- First gear of a servo: takes the motor's torque to a wheel beside it.
- Datum: motor axis; z = 0 at the motor's front face.
- Shaft: plain steel, 0.8 mm, ending at z 2.4 mm. Its rear end can be backed during assembly.
- Wheel: 40 teeth, module 0.2, 20°, profile shift −0.6, tip diameter 8.2 mm; axis 4.9 mm away, teeth from z 1.8 to 2.4 mm.
- Reduction at least 4.2 to 1.
- Room: a well 3.2 mm across with its roof at z 2.6 mm; a 3 mm boss on the motor face reaches z 0.4 mm.
- Peak torque 6.15 mN m; up to 44,000 rpm; greased.
- The shop cuts no teeth under module 0.3 and grinds no bore under 3 mm.
- 10,000 a year.

Nine teeth give 40/9 = 4.44 to 1; ten would give only 4.0. A profile shift of +0.4 limits undercut on so few teeth. Module 0.2 is too fine for the shop's cutters, so the pinion is moulded in 42CrMo4 steel.

It is 1.5 mm long, though the wheel needs only 0.6 mm. The rest lengthens the grip on the shaft. The bore is 0.78 mm, a press of 0.02 mm, and is chamfered where the shaft enters.

That press stretches the bore by 0.02 / 0.8 = 2.5%, well past yield, and the wall under the tooth roots is only 0.34 mm. The steel is therefore tempered to about 30 HRC, so that the hub yields onto the shaft with less risk of splitting. A moulded bore can vary by as much as the press itself, so it is moulded undersize and reamed after tempering, with the pinion held by its teeth, to 0.78 mm and at most 0.015 mm over. That leaves a press of at least 0.005 mm on a 0.8 mm shaft. The upper tooth ends are chamfered by 0.15 mm to slide into mesh.

The model, in CadQuery:

```python
"""Motor pinion. z = 0 is its lower end, 0.9 mm above the motor's front face."""

import cadquery as cq
from math import acos, cos, degrees, pi, radians, sin, tan

EDGE = 0.1

BACKLASH = 0.01  # off each gear's teeth
MODULE, TEETH, SHIFT, TIP_D, PRESSURE_ANGLE = 0.2, 9, 0.4, 2.32, 20
TIP_CHAMFER = 0.15  # on the tooth ends that slide into mesh
MOTOR_PINION_H, SHAFT_PRESS = 1.5, 0.02  # the hub is tempered ductile, and yields onto the shaft as a brass one does
SHAFT_D = 0.8
ROOT_D = MODULE * (TEETH + 2 * SHIFT - 2.5)


def polar(r, angle):
    return r * cos(radians(angle)), r * sin(radians(angle))


def tooth_gaps(height):
    """The gaps between the involute teeth, with rounded roots, from z = 0 up. A tooth lies on +x."""
    alpha = radians(PRESSURE_ANGLE)
    pitch_r = MODULE * TEETH / 2
    base_r, root_r, outer_r = pitch_r * cos(alpha), ROOT_D / 2, TIP_D / 2 + 0.01
    thickness = MODULE * (pi / 2 + 2 * SHIFT * tan(alpha)) - BACKLASH

    def flank(r, side):
        roll = acos(min(base_r / r, 1))
        half_tooth = thickness / (2 * pitch_r) + tan(alpha) - alpha - tan(roll) + roll
        return polar(r, side * degrees(pi / TEETH - half_tooth))

    start_r = max(base_r, root_r + MODULE / 4)
    middle_r = 0.6 * start_r + 0.4 * outer_r
    gap = (
        cq.Workplane("XY")
        .moveTo(*flank(start_r, -1))
        .threePointArc(flank(middle_r, -1), flank(outer_r, -1))
        .lineTo(outer_r + MODULE, 0)
        .lineTo(*flank(outer_r, 1))
        .threePointArc(flank(middle_r, 1), flank(start_r, 1))
        .threePointArc((root_r, 0), flank(start_r, -1))
        .close()
        .extrude(height)
    )
    return cq.Workplane("XY").polarArray(0, 180 / TEETH, 360, TEETH).eachpoint(gap.val())


# The round that the teeth stand in, with its tips chamfered above
blank = cq.Workplane("XY").circle(TIP_D / 2).extrude(MOTOR_PINION_H).faces(">Z").edges().chamfer(TIP_CHAMFER)

pinion = (
    blank
    .faces(">Z").workplane(origin=(0, 0, 0)).hole(SHAFT_D - SHAFT_PRESS)
    .faces("<Z").edges(cq.selectors.RadiusNthSelector(0)).chamfer(EDGE)
    .cut(tooth_gaps(MOTOR_PINION_H))
)

result = pinion
```
